A carriage runs on four rollers that grip two shafts. The two on one side must be adjustable to remove play; this pin carries one of them.

Heights in mm from the roller's underside:
- roller bore 8, thickness 11, inner ring to be clamped against a boss at height 11;
- reamed carriage hole 9 from height 11 to 18.3, then a counterbore 13.5 × 3.2 that must hold everything above;
- carriage underside at -4.5; free room down to -20;
- the rail's side wall stands 7 from the hole's axis, so tools come from the outer side.

Needs:
- shift the roller by at least 0.3 either way across the slide;
- be set and locked with the carriage on its rail and a load bolted on top;
- carry 310 N radial and 160 N axial, 3.9 N m of bending at height 11.

Yearly need: 800.

With the top covered in service, setting and locking must both happen below the carriage. The pin is turned from 42CrMo4, with journal and head 0.4 mm off the axis of roller seat and thread. Turning it shifts the roller by up to 0.4 mm either way; near the middle, one degree moves it 0.007 mm.

The journal is 8.98 mm, so it turns in the 9 mm hole. The M6 tail is 15.8 mm long and ends at -15.5. A 1.6 mm washer and a 9 mm high nut end at -10.6, which leaves 6 mm of nut below the carriage for a spanner. Two flats, 4 mm apart, start at -11.5 and take a second spanner that holds the setting while the nut is tightened.

Journal and seat stop 0.3 mm clear of the inner ring's faces, so the nut clamps the ring on its boss. The 7.98 mm seat sees 78 MPa in bending.

The part in build123d (millimetres):

```python
"""Eccentric pin."""

from build123d import *

LEAD_IN, SMALL_LEAD_IN = 0.5, 0.3
ROD_Z = 40
CAR_TOP = 56
ROLLER_W = 11
ROLLER_BORE = 8
ROLLER_LOW = ROD_Z - ROLLER_W / 2
PIN_HOLE = 9
PIN_CBORE_DEPTH = 3.2
PIN_HEAD_D, PIN_HEAD_H, PIN_THROW = 13, 3, 0.4
PIN_HEAD_Z = CAR_TOP - PIN_CBORE_DEPTH - ROLLER_LOW
PIN_SEAT_D = ROLLER_BORE - 0.02
PIN_SLIP_D = PIN_HOLE - 0.02
PIN_SHORT = 0.3  # the pin's steps stand clear, so that the nut clamps the inner ring on its boss
PIN_THREAD = 6
ECCENTRIC_TAIL = 15.5
FLATS_AF, FLATS_L = 4, 4  # an eccentric's flats and high nut stand below the carriage, where two spanners reach them from the side
UP = (Align.CENTER, Align.CENTER, Align.MIN)
DOWN = (Align.CENTER, Align.CENTER, Align.MAX)
throw = PIN_THROW
journal = PIN_SLIP_D
tail = ECCENTRIC_TAIL

with BuildPart() as part:
    with Locations((throw, 0, PIN_HEAD_Z)):
        Cylinder(PIN_HEAD_D / 2, PIN_HEAD_H, align=UP)
        Cylinder(journal / 2, PIN_HEAD_Z - ROLLER_W - PIN_SHORT, align=DOWN)
    if not throw:
        chamfer(part.edges().group_by(Axis.Z)[0], SMALL_LEAD_IN)
    with Locations((0, 0, PIN_SHORT)):
        Cylinder(PIN_SEAT_D / 2, ROLLER_W, align=UP)
        chamfer(part.edges().group_by(Axis.Z)[0], SMALL_LEAD_IN)
        Cylinder(PIN_THREAD / 2, PIN_SHORT + tail, align=DOWN)
        chamfer(part.edges().group_by(Axis.Z)[0], LEAD_IN)
    if throw:
        with Locations((0, 0, -tail)), GridLocations(0, FLATS_AF + PIN_THREAD, 1, 2):
            Box(PIN_THREAD, PIN_THREAD, FLATS_L, align=UP, mode=Mode.SUBTRACT)

result = part.part
```
